- Fixes a soldering iron's mount to the lower end of a turning shaft.
- Datum: shaft axis at its lower end, z up, x toward the iron's tip.
- Shaft: 12 mm, with a 4.02 mm cross hole along x at z 13.5 for a 4 mm pin, 30 mm long. The pin sets height and angle and must stay in.
- Mount: a plate 10 mm thick on a flat face at y -17. It swings on an M4 screw at x 1, z 18, and is locked by a second M4 screw 12.5 mm below.
- Load at the tip: 20 N down and 12 N sideways. The tip is at x 82, z -144, or at x 126, z -113 at full lean. Torque on the shaft up to 1.2 N m.
- The shaft must come free again for repair, without marks.
- Flux fumes and some warmth.
- Two a machine, 400 a year.

Set screws would mark the shaft, so I use a slit clamp: a block 30 x 34 x 27 mm with a 12.02 mm bore and a 1.5 mm slit to the rear. Two M4 screws across the slit close it along its whole height.

The clamp alone could creep round, so the cross pin keeps the taught angle. Its hole is 3.97 mm, a press fit here and a slip fit in the shaft.

The mount's screws go into the solid front, 7 mm of thread with almost 2 mm left to the bore. At full lean the tip loads turn the mount with 20 N x 125 mm + 12 N x 131 mm = 4.1 N m. The lock screw at 2.5 kN, with friction of 0.15, holds 0.15 x 2,500 x 12.5 mm = 4.7 N m, so it must be tightened properly.

The block is milled from 6061 bar and reamed, then drilled from the side, and slit last so that the bore stays round.

CAD program (CadQuery, mm):

```python
"""Shaft clamp."""

import cadquery as cq

PITCH = {3: 0.5, 4: 0.7, 5: 0.8, 6: 1, 8: 1.25}  # ISO 261 coarse threads
TAP_DRILL = {3: 2.5, 4: 3.3, 5: 4.2, 6: 5, 8: 6.8}
CLEAR = {3: 3.4, 4: 4.5, 5: 5.5, 6: 6.6, 8: 9}  # ISO 273 medium
HEAD_ROOM = {3: 6.2, 4: 7.8, 5: 9.5}
LEAD_IN = 0.5
DOWEL_HOLE = 3.97

SHAFT_D = 12
SHAFT_LOW = 410
CROSS_PIN_Z = 13.5
CLAMP_SIZE, CLAMP_SLIT, CLAMP_SCREWS, CLAMP_SCREW_Y = (30, 34, 27), 1.5, (6.5, 20.5), 11.5
PIVOT = (1, 428)
LOCK_R = 12.5

TILT_SCREW_AT = [(PIVOT[0], z - SHAFT_LOW) for z in (PIVOT[1], PIVOT[1] - LOCK_R)]

w, l, h = CLAMP_SIZE
clamp_screw_at = [(CLAMP_SCREW_Y - 1, z) for z in CLAMP_SCREWS]
right = cq.Workplane("YZ", origin=(w / 2, 0, 0))
middle = cq.Workplane("YZ")
front = cq.Workplane("XZ", origin=(0, -l / 2, 0))

clamp = (
    cq.Workplane("XY")
    .box(w, l, h, centered=(True, True, False))
    .edges("|Z and >Y")
    .chamfer(1.5)
    .faces(">Z")
    .workplane(origin=(0, 0, h))
    .hole(SHAFT_D + 0.02)
    .faces(">Z")
    .edges("%CIRCLE")
    .chamfer(LEAD_IN)
    .cut(cq.Workplane("XY").box(CLAMP_SLIT, l, h, centered=(True, False, False)))
)

clamp = (
    clamp.copyWorkplane(right)
    .pushPoints(clamp_screw_at)
    .cboreHole(CLEAR[4], HEAD_ROOM[4], 4.5, depth=w / 2)
)
clamp = clamp.copyWorkplane(middle).pushPoints(clamp_screw_at).hole(4, depth=w / 2)
clamp = (
    clamp.copyWorkplane(front)
    .pushPoints(TILT_SCREW_AT)
    .cboreHole(TAP_DRILL[4], 4, 7, depth=7 + 3 * PITCH[4])
)
# a cross pin sets its height and angle on the shaft
clamp = clamp.copyWorkplane(right).pushPoints([(0, CROSS_PIN_Z)]).hole(DOWEL_HOLE, depth=w)

result = clamp
```
